Each time the dust box of a robot vacuum slides home, its inlet has to seal against a soft silicone flange in the robot. The seal stays on the box.

Reference outline, upright, heights above the floor: a trapezium 42 mm wide at 21.5 and 60 wide at 36.5, corners 4 mm. The box's front wall is flat polycarbonate; its inlet lies 1.2 mm inside that outline. The robot's flange offers a flat band from 3 to 5.6 mm outside the outline. With the box latched, 2.0 mm remain between wall and flange at the band's top and 2.3 at its bottom; moulding tolerances may change that by 0.3 either way. The box moves at right angles to the flange.

The latch also has to hold another gasket, so keep the force to a few newtons. Pressure difference is 2,700 Pa at most; dust and damp hands are normal. Make 150,000 a year.

A gap that varies by 0.3 mm either way and a force of a few newtons call for soft foam; solid rubber would need far more push to follow it.

The foam is 3 mm thick. In the nominal gap it is squeezed by 1.0 mm at the top and 0.7 at the bottom. At the widest gap, 2.6 mm, 0.4 mm of squeeze is left, which should still seal.

The ring covers exactly the flange's flat band, from 3 to 5.6 mm outside the outline, so it is 2.6 mm wide. Foam beyond the band would have no flange to press on, so a wider ring gains nothing while the two are in line. Any sideways error comes off the width that seals: 0.5 mm leaves 2.1 mm. Its opening is larger than the box's inlet on every side, so it does not narrow the air's path.

It is cut flat on a steel-rule die from self-adhesive sheet, and sticks to the box's smooth wall. The faces meet almost squarely, so closing does not drag the foam sideways.

CAD program (CadQuery, mm):

```python
"""Throat gasket: the foam ring round the box's inlet, lying flat. X runs across the robot, Y is the height above the floor, and Z the foam's thickness."""

import cadquery as cq

THROAT, THROAT_R = [(-21, 21.5), (21, 21.5), (30, 36.5), (-30, 36.5)], 4


def throat_outline(grow=0):
    # In by the corner radius, then back out round the corners
    return cq.Workplane("XY").polyline(THROAT).close().offset2D(-THROAT_R).offset2D(THROAT_R + grow)


THROAT_SEAL = (5.6, 3)
THROAT_GASKET_T = 3

gasket = (
    throat_outline(THROAT_SEAL[0])
    .extrude(THROAT_GASKET_T)
    .cut(throat_outline(THROAT_SEAL[1]).extrude(THROAT_GASKET_T))
)

result = gasket
```
